Design the lower rear skin of a round cleaning robot; 3,000 a year. Origin: floor under the robot's centre, y rearward.
- Outline: radius 200, flat tail at y 190, corners blended by 50. Height: z 33 to 123.
- Front: the bumper's ends reach y -10.
- Above: the upper shell's recess begins 1 mm inside the outline and ends at z 125.8.
- Chassis: underside at z 36, screw bosses (2.9 mm) at 175 mm radius, 38° and 51° behind the x axis, both sides.
- Tail: dust port 36 × 30 at z 57, with a gasket whose free face is at y 187.8; receiver window 18 × 8 at z 93; charging plates 36 × 16 at x ±30, z 93, each with two 5 mm wide tabs; fan outlet x ±40, z 104 to 122, at least 550 mm² open.
- Sides: sensor windows 13 × 24, y 2 to 15, z 41 to 65; above them, on each side, four vents 39 × 2, y 0 to 39, centred on z 103, 108, 113 and 118.

Docking presses the tail with 16 N. The skin is visible.

This is a visible skin that gets knocked, so I choose PC-ABS, moulded and painted. The outside is upright and has grooves and openings on three sides. Three slides, left, right and rear, form it.

The wall is 2.1 mm at the top and thickens to 3 mm at the foot, as the inside leans by 0.55° for the core. A lip 2.5 mm high, set 1.1 mm in, enters the upper shell's recess and keeps the two skins in line.

At the foot a 3 mm flange turns in under the chassis. Lugs on it carry the four screws, so no screw shows from the side.

At the port the tail's inner face lies at y 187.2 and squeezes the gasket by about 0.5 mm. Six slots of 36 × 3 mm give the fan 648 mm². They lie in line with shallow grooves that run round the shell. The side windows taper inward by 15° to seat their panes. The front edges keep at least 0.5 mm from the bumper.

CAD program (CadQuery, mm):

```python
"""Lower shell."""

import math
import cadquery as cq

WALL = 2.5
FINE = 0.6  # draft of the front edges
COVE = WALL / 2
CLEAR_D = 3.2
SIDES = (1, -1)


def pairs(*places):
    """Each place and its mirror image."""
    return [(side * x, y) for x, y in places for side in SIDES]


def polar(r, angle, about=(0, 0)):
    return about[0] + r * math.cos(math.radians(angle)), about[1] + r * math.sin(math.radians(angle))


BODY_R, TAIL_Y, TAIL_BLEND = 200, 190, 50
SKIRT_Z = 33
SPLIT_Z = 123
SHELL_START = -9.5
VENT_Z, VENT_Y, VENT_H = (103, 108, 113, 118), (0, 39), 2
SIDE_WINDOW_Y = (2, 15)
SIDE_WINDOW_Z = (41, 65)
FLOOR_Z = 36
SHELL_SCREWS = pairs(polar(175, 38), polar(175, 51))
TAIL_PORT = (36, 30)
PORT_Z = 57
FAN_CASE_HALF = 40
PADS, PAD = pairs((30, 93)), (36, 16)  # x and z
DOCK_EYE_Z = PADS[0][1]


def belt(z, a, ra, b, rb):
    """The outline round two circles, each given as centre and radius."""
    heading = math.degrees(math.atan2(b[1] - a[1], b[0] - a[0]))
    spread = math.degrees(math.acos((ra - rb) / math.dist(a, b)))
    start = polar(ra, heading - spread, a)
    return (
        cq.Workplane("XY", origin=(0, 0, z))
        .moveTo(*start)
        .lineTo(*polar(rb, heading - spread, b))
        .threePointArc(polar(rb, heading, b), polar(rb, heading + spread, b))
        .lineTo(*polar(ra, heading + spread, a))
        .threePointArc(polar(ra, heading + 180, a), start)
        .close()
    )


def plan(z, inset=0):
    """The robot's outline: a circle with a flat tail."""
    y = TAIL_Y - TAIL_BLEND
    x = math.sqrt((BODY_R - TAIL_BLEND) ** 2 - y**2)
    angle = math.degrees(math.atan2(y, x))
    r, blend = BODY_R - inset, TAIL_BLEND - inset
    start = (-x, TAIL_Y - inset)
    return (
        cq.Workplane("XY", origin=(0, 0, z))
        .moveTo(*start)
        .lineTo(x, TAIL_Y - inset)
        .threePointArc(polar(blend, (90 + angle) / 2, (x, y)), polar(r, angle))
        .threePointArc((0, -r), polar(r, 180 - angle))
        .threePointArc(polar(blend, 180 - (90 + angle) / 2, (-x, y)), start)
        .close()
    )


def lower_shell_openings():
    """What the slides form in the lower shell: left, right, rear."""
    vents = (
        cq.Workplane("YZ", origin=(BODY_R - 12, 0, 0))
        .pushPoints([(sum(VENT_Y) / 2, z) for z in VENT_Z])
        .rect(VENT_Y[1] - VENT_Y[0], VENT_H)
        .extrude(17)
    )
    window = (
        cq.Workplane("ZY", origin=(BODY_R + 0.5, sum(SIDE_WINDOW_Y) / 2, sum(SIDE_WINDOW_Z) / 2))
        .sketch()
        .rect(SIDE_WINDOW_Z[1] - SIDE_WINDOW_Z[0], SIDE_WINDOW_Y[1] - SIDE_WINDOW_Y[0])
        .vertices()
        .fillet(2.5)
        .finalize()
        .extrude(5.5, taper=15)
    )
    side = vents.union(window)
    # Emptying port, exhaust, docking eye and the slots of the pads' tabs
    port = cq.Workplane("XZ", origin=(0, TAIL_Y + 5, PORT_Z)).rect(*TAIL_PORT).extrude(10).edges("|Y").fillet(4)
    eye = cq.Workplane("XZ", origin=(0, TAIL_Y + 5, DOCK_EYE_Z)).rect(18, 8).extrude(10).edges("|Y").fillet(2)
    slots = (
        cq.Workplane("XZ", origin=(0, TAIL_Y + 5, 0))
        .pushPoints(pairs(*((FAN_CASE_HALF / 2, z) for z in VENT_Z[1:])))
        .rect(FAN_CASE_HALF - 4, VENT_H + 1)
        .extrude(10)
    )
    tabs = (
        cq.Workplane("XZ", origin=(0, TAIL_Y + 5, 0))
        .pushPoints([(x + way * (PAD[0] / 2 - 0.3), z) for x, z in PADS for way in SIDES])
        .rect(1.6, 5.4)
        .extrude(10)
    )
    return side, side.mirror("YZ"), port, eye, slots, tabs


lip = SPLIT_Z + WALL
body = plan(SKIRT_Z).extrude(SPLIT_Z - SKIRT_Z).faces("<Z").edges().chamfer(1.5)
body = body.union(plan(SPLIT_Z, 1.1).extrude(WALL))

floor_inset = 2.1 + (lip - FLOOR_Z) * math.tan(math.radians(0.55))
cavity = cq.Solid.makeLoft([plan(FLOOR_Z, floor_inset).val(), plan(lip, 2.1).val()], True)
body = body.cut(cq.Workplane(obj=cavity).faces("<Z").edges().fillet(COVE))

# Flange with lugs under the chassis
flange_h = FLOOR_Z - SKIRT_Z
opening = plan(SKIRT_Z, 12).extrude(flange_h)
for at in SHELL_SCREWS:
    opening = opening.cut(belt(SKIRT_Z, at, 6, (at[0] * 1.1, at[1] * 1.1), 9).extrude(flange_h))
opening = opening.cut(
    cq.Workplane("XY", origin=(0, 0, SKIRT_Z)).center(0, (176.5 + 190) / 2).rect(160, 190 - 176.5).extrude(flange_h)
)
body = body.cut(opening)
body = body.cut(
    cq.Workplane("XY", origin=(0, 0, SKIRT_Z)).pushPoints(SHELL_SCREWS).circle(CLEAR_D / 2).extrude(flange_h)
)

front_run = (lip + 1 - (SKIRT_Z - 1)) * math.tan(math.radians(FINE))
front = (
    cq.Workplane("YZ")
    .polyline([
        (-250, SKIRT_Z - 1),
        (SHELL_START + 1 - front_run, SKIRT_Z - 1),
        (SHELL_START + 1, lip + 1),
        (-250, lip + 1),
    ])
    .close()
    .extrude(250, both=True)
)
body = body.cut(front)

for z in VENT_Z:
    body = body.cut(plan(z - 0.4, -2).extrude(0.8).cut(plan(z - 0.4, 0.4).extrude(0.8)))
for tool in lower_shell_openings():
    body = body.cut(tool)

result = body
```
